- Carries the controller board of a rack-mount liquid chiller above the coolant pump, and stops a leak there from spraying the board.
- Datum: board centre, X right, Y rearward, Z up from the pillar tops.
- Board: 122 x 114 mm, underside at Z = 8, with 3.2 mm holes at X = 0, ±56 and Y = 0, ±52.
- Supports: four 7 mm hexagon pillars, tapped M4, at X = -29.5 and 54.5, Y = ±63.
- To be shielded: pump body and the hose joints beside it, X -62 to 54, Y -54 to 37. The pump's foam reaches Z = 0.
- For pump service it lifts out with the board on it, between ledges at X = ±63.5.
- Behind stands a foam-wrapped reservoir: front at Y = 69, corners of radius 13 about X = -15.5 and 48.5, Y = 82.
- Load: plugs pushed on by hand, 50 N at the middle.
- Indoor air; possible water-glycol splashes.
- 600 a year.

One flat plate can be both splash guard and board carrier. I laser cut it from 2 mm 5052 aluminium: no bends, and no press tool to pay for at 600 a year.

The main area is 124 x 118 mm. It covers the pump body and the hose joints beside it, and passes the ledges with 1.5 mm each side.

Nine 4.2 mm holes take clinched M3 standoffs. These sit flush underneath and bring their own threads, so no nut has to be held from below, where the pump stands. The hole centres stay at least 6 mm from the main edges, so pressing does not bulge them.

Four ears, 12 mm wide, reach the pillars. Their M4 screws stand outside the board, so the shelf comes off with the board in place. The ears have round ends: the right rear one clears the reservoir's foam by 0.9 mm, where a square end would touch it.

Taken as a beam between the pillars, through the middle row of holes, 50 N gives 50 x 126/4 / (111.4 x 2²/6) = 21 MPa, which is low for this alloy.

CAD program (CadQuery, mm):

```python
"""Shelf."""

import cadquery as cq

CLEAR = {3: 3.4, 4: 4.5}  # clearance holes, ISO 273
CLINCH = {3: 4.2, 4: 5.4}  # holes for clinch nuts and standoffs
T = 2
BOARD_X, BOARD_W, BOARD_L = 143.5, 122, 114
BOARD_HOLES = [(x, y) for x in (-56, 0, 56) for y in (-52, 0, 52)]
PILLAR_X = 156
PILLAR_GRID = (84, 126)

shelf = (
    cq.Workplane("XY")
    .box(BOARD_W + 2, BOARD_L + 4, T, centered=(True, True, False))
    .edges("|Z")
    .fillet(3)
)

# by these ears it comes off with the board on it
ears = (
    cq.Workplane("XY", origin=(PILLAR_X - BOARD_X, 0, 0))
    .rarray(PILLAR_GRID[0], 1, 2, 1)
    .slot2D(PILLAR_GRID[1] + 12, 12, angle=90)
    .extrude(T)
)

result = (
    shelf.union(ears)
    .faces(">Z")
    .workplane(origin=(0, 0, T))
    .pushPoints(BOARD_HOLES)
    .hole(CLINCH[3])
    .faces(">Z")
    .workplane(origin=(PILLAR_X - BOARD_X, 0, T))
    .rarray(*PILLAR_GRID, 2, 2)
    .hole(CLEAR[4])
)
```
